A drone's landing legs are tubes, 25 mm outside with a 1.5 mm wall. The top 38 mm of each stands in a socket under the frame, 29.6 mm outside, and one stainless M4 × 16 bolt, set with threadlocker, enters from one side, through the walls of socket and tube, 25 mm below the tube's end. The bolt needs something to screw into, and the thin tube must not be crushed when it is tightened.

Design that insert. It may not stand out above the tube's end. On the ground the tube's end bears on the socket. In flight the leg hangs on the bolt with up to 160 N. Legs get wet, and the insert stays in for life. 800 pieces a year.

A solid slug in the tube's end gives the bolt a thread and backs the wall. It is 21.85 mm in diameter, which leaves 0.15 mm in the 22 mm bore for epoxy. Its top is flush with the tube's end.

It is 34 mm long, so 9 mm of metal remains below the bolt's axis and the whole length is bonded. The M4 hole goes right across at 25 mm from the top. The bolt then has about 12 mm of thread, far more than 160 N needs.

The slug is turned from 6061-T6 bar with 0.5 mm chamfers that help it into the glued bore, then cross-drilled, tapped and tumbled. The epoxy and the tube cover its side. Its ends and its thread stay bare, but 6061 stands fresh water, and the threadlocker keeps water out from between the thread and the stainless bolt, so I leave it without a coating.

The model, in CadQuery:

```python
"""Leg plug."""

import cadquery as cq

LEAD_IN = 0.5

LEG_D = 25
LEG_WALL = 1.5
SOCKET_FLANGE_SIZE = (44, 30, 4)
LEG_BOLT_DROP = 29


def make_leg_plug():
    """Bonded into the leg tube's end, which is at z = 0, where it takes the leg bolt.
    LEG_BOLT_DROP counts from the top of the socket's flange, 4 mm above that end."""
    plug = (
        cq.Workplane("XY")
        .circle((LEG_D - 2 * LEG_WALL - 0.15) / 2)
        .extrude(-34)
        .faces("|Z")
        .edges()
        .chamfer(LEAD_IN)
    )
    bolt_hole = (
        cq.Workplane("XZ", origin=(0, 0, SOCKET_FLANGE_SIZE[2] - LEG_BOLT_DROP))
        .circle(4 / 2)
        .extrude(LEG_D / 2, both=True)
    )
    return plug.cut(bolt_hole)


result = make_leg_plug()
```
